Needed: the rod-end cap of a 12 mm air cylinder, 5,000 a year. It guides and seals a 6 mm rod. Datum: outer face z = 0, bore axis, port toward +x.

1. Barrel: 29 mm square, 12 mm bore, sensor slots on the three other sides (mouth 5.6, inside 6.8, floor 9.7 mm from the axis), to be continued.
2. Bronze bush 6 x 8 x 4 mm.
3. Lip seal outside the bush, 3.6 mm long, for a 10 mm seat; its 10.9 mm bead must be held from z = 1 inward against 15 bar. It is 10.3 mm across when free.
4. M7 screws on an 18 mm square: heads 9 x 5.5 mm, flush; shank 14.5 mm, 7.5 mm of it in the barrel.
5. M5 port at z = 8 for a stud 5.4 mm long.
6. O-ring 14 x 1 against the barrel.
7. Stop pad 10 x 7 x 3.6 mm with an 11 mm bead at its foot, its face 2.3 mm inside the barrel; blow 470 N.

Bush and seal must share one axis with the barrel, or the rod wears its lip on one side. So their seats are bored together, in jaws that run true to the 11.95 mm spigot. The blank is sawn from a 6063 extrusion with the slots and port rib in it; head room and clamped length add up to 12.5 mm.

From outside, the seal seat is 10 mm across and 3.9 mm deep, then comes the 8 mm bush seat to z = 7.9. Both are open outward, so bush and seal are pushed straight in. A 30 degree ramp from 10.6 mm closes the seal's lips, and an 11 mm groove with a square outer wall at z = 1 catches the bead.

Behind the bush a 7 mm room leaves an air gap round the rod. The 2 mm passage at z = 9 opens into it just clear of the bush. Two diagonal screw heads sit in open recesses, the other two in closed 9.2 mm pockets.

The part in CadQuery (millimetres):

```python
"""Front cap."""

from math import radians, sqrt, tan
import cadquery as cq

CAP_W = 28.5
CORNER = 9  # collar screws on an 18 mm square, the centres of the rounded corners
RIB_W, RIB_H = 9, 1
SLOT_SIDES = (90, 180, 270)
SLOT_FLOOR, SLOT_LIP = 9.7, 13.4  # T-slot for size 8 sensors, from the axis
SLOT_W, SLOT_MOUTH = 6.8, 5.6
PROFILE_R, PROFILE_CHAMFER = 0.3, 0.25
EDGE, LEAD = 0.3, 0.2
SEAL_RAMP = 30
CORNERS = [(CORNER, CORNER), (-CORNER, CORNER), (-CORNER, -CORNER), (CORNER, -CORNER)]
GUIDE_CORNERS, FREE_CORNERS = CORNERS[0::2], CORNERS[1::2]
OPEN_CORNERS, CLOSED_CORNERS = FREE_CORNERS, GUIDE_CORNERS  # corners with open recesses for the screw heads, and with closed pockets
BUFFER_T = 3.6
BUFFER_PROUD = 1
BUFFER_POCKET_D = 10.3
BEAD_GROOVE_D = 11.1
BEAD_GROOVE_W = 1
CAP_L = 12.5
RELIEF_D, RELIEF_L, RELIEF_TIP = 9.5, 5.5, 6.6
HEAD_POCKET_D = 9.2  # for the heads in the front cap's two closed corners
CAP_HOLE_D = 7.4
PORT_AT, PORT_FACE = 8, CAP_W / 2 + RIB_H
PORT_D = 5
PORT_CORE = 4.2
PORT_L = 7.6
PORT_DRILL_L = 9
PORT_MOUTH = 5.4
SPIGOT_D, SPIGOT_L = 11.95, 1.3
BUFFER_AT = CAP_L + SPIGOT_L + BUFFER_PROUD - BUFFER_T
CAP_GROOVE_D, CAP_GROOVE_W, CAP_GROOVE_L = 15.9, 1.5, 0.75  # in the face round the spigot; its outer wall holds the O-ring
PASSAGE_D, PASSAGE_AT = 2, 9
AIR_ROOM_D, AIR_ROOM_AT = 7, 7.9
ROD_BUSH_D, ROD_BUSH_L = 8, 4
ROD_BUSH_AT = AIR_ROOM_AT - ROD_BUSH_L
ROD_SEAL_D, ROD_SEAL_MOUTH = 10, 10.6  # an open seat, into which bush and seal are pushed straight
CATCH_D, CATCH_AT, CATCH_W = 11, 1, 0.5  # the groove for the rod seal's bead


def half_section(points):
    """Half of a round piece's section, from (diameter, z) pairs."""
    return cq.Workplane("XZ").polyline([(d / 2, z) for d, z in points]).close()


def ramp_length(small, large, angle=SEAL_RAMP):
    """The length of a cone between two diameters."""
    return (large - small) / 2 / tan(radians(angle))


def profile(width, length):
    """A rounded square with three sensor slots and the port rib."""
    half = width / 2
    shoulder = SLOT_LIP - (SLOT_W - SLOT_MOUTH) / 2
    slot = [(SLOT_FLOOR, SLOT_W / 2), (shoulder, SLOT_W / 2), (SLOT_LIP, SLOT_MOUTH / 2), (half + 1, SLOT_MOUTH / 2)]
    rib = (
        cq.Workplane("XY")
        .polyline([(half, -RIB_W / 2 - RIB_H), (half + RIB_H, -RIB_W / 2), (half + RIB_H, RIB_W / 2), (half, RIB_W / 2 + RIB_H)])
        .close()
        .extrude(length)
    )
    cutter = cq.Workplane("XY").polyline([(x, -y) for x, y in slot] + slot[::-1]).close().extrude(length)
    body = cq.Workplane("XY").rect(width, width).extrude(length).edges("|Z").fillet(half - CORNER).union(rib)
    for side in SLOT_SIDES:
        body = body.cut(cutter.rotate((0, 0, 0), (0, 0, 1), side))
    return (
        body.edges("|Z")
        .filter(lambda e: min(abs(e.Center().x), abs(e.Center().y)) < CORNER - 1)
        .fillet(PROFILE_R)
    )


def head_room():
    """The room for a screw's head in the first corner, open toward the corner."""
    side, far = RELIEF_D / 2 / sqrt(2), CAP_W
    tip = RELIEF_TIP + 2 * side
    mouth = [(CORNER + side, CORNER - side), (tip, RELIEF_TIP), (far, RELIEF_TIP), (far, far), (RELIEF_TIP, far), (RELIEF_TIP, tip), (CORNER - side, CORNER + side)]
    return (
        cq.Workplane("XY")
        .polyline(mouth)
        .close()
        .extrude(RELIEF_L)
        .union(cq.Workplane("XY").center(CORNER, CORNER).circle(RELIEF_D / 2).extrude(RELIEF_L))
    )


def cap_blank(open_corners):
    """The cap without its bush and seal seats and closed pockets: spigot, O-ring groove, the buffer's pocket, air room, screw holes, port and air passage."""
    end = CAP_L + SPIGOT_L
    cap = profile(CAP_W, CAP_L)
    for corner in open_corners:
        cap = cap.cut(head_room().rotate((0, 0, 0), (0, 0, 1), 90 * CORNERS.index(corner)))
    cap = cap.faces("<Z").edges().chamfer(PROFILE_CHAMFER)

    spigot = cq.Workplane("XY", origin=(0, 0, CAP_L)).circle(SPIGOT_D / 2).extrude(SPIGOT_L).faces(">Z").edges().chamfer(LEAD)
    groove = (
        cq.Workplane("XY", origin=(0, 0, CAP_L - CAP_GROOVE_L))
        .circle(CAP_GROOVE_D / 2)
        .circle(CAP_GROOVE_D / 2 - CAP_GROOVE_W)
        .extrude(CAP_GROOVE_L)
    )
    screw_holes = cq.Workplane("XY").pushPoints(CORNERS).circle(CAP_HOLE_D / 2).extrude(CAP_L)
    cap = cap.union(spigot).cut(groove).cut(screw_holes)

    cap = (
        cap.faces(">Z").workplane(origin=(0, 0, 0))
        .cskHole(BUFFER_POCKET_D, BUFFER_POCKET_D + 2 * EDGE, 90, depth=end - BUFFER_AT)
        .faces(">Z").workplane(origin=(0, 0, 0))
        .hole(AIR_ROOM_D, end - AIR_ROOM_AT)
    )
    bead_groove = cq.Workplane("XY", origin=(0, 0, BUFFER_AT)).circle(BEAD_GROOVE_D / 2).extrude(BEAD_GROOVE_W)
    cap = cap.cut(bead_groove)

    cap = (
        cap.faces(">X").workplane(origin=(0, 0, PORT_AT))
        .hole(PORT_CORE, PORT_DRILL_L)
        .faces(">X").workplane(origin=(0, 0, PORT_AT))
        .cskHole(PORT_D, PORT_MOUTH, 90, depth=PORT_L)
    )
    passage = cq.Workplane("YZ", origin=(0, 0, PASSAGE_AT)).circle(PASSAGE_D / 2).extrude(PORT_FACE)
    return cap.cut(passage)


SEAL_SEAT = [
    (ROD_SEAL_MOUTH, 0), (ROD_SEAL_D, ramp_length(ROD_SEAL_D, ROD_SEAL_MOUTH)), (ROD_SEAL_D, ROD_BUSH_AT),
    (ROD_BUSH_D + 2 * EDGE, ROD_BUSH_AT), (ROD_BUSH_D, ROD_BUSH_AT + EDGE), (ROD_BUSH_D, AIR_ROOM_AT)]
CATCH_END = CATCH_AT + CATCH_W + ramp_length(ROD_SEAL_D, CATCH_D)

head_pockets = cq.Workplane("XY").pushPoints(CLOSED_CORNERS).circle(HEAD_POCKET_D / 2).extrude(RELIEF_L)
seat = half_section([(0, 0), *SEAL_SEAT, (0, AIR_ROOM_AT)]).revolve(360, (0, 0, 0), (0, 1, 0))
catch = half_section(
    [(0, CATCH_AT), (CATCH_D, CATCH_AT), (CATCH_D, CATCH_AT + CATCH_W), (ROD_SEAL_D, CATCH_END), (0, CATCH_END)]
).revolve(360, (0, 0, 0), (0, 1, 0))

result = cap_blank(OPEN_CORNERS).cut(head_pockets).cut(seat).cut(catch)
```
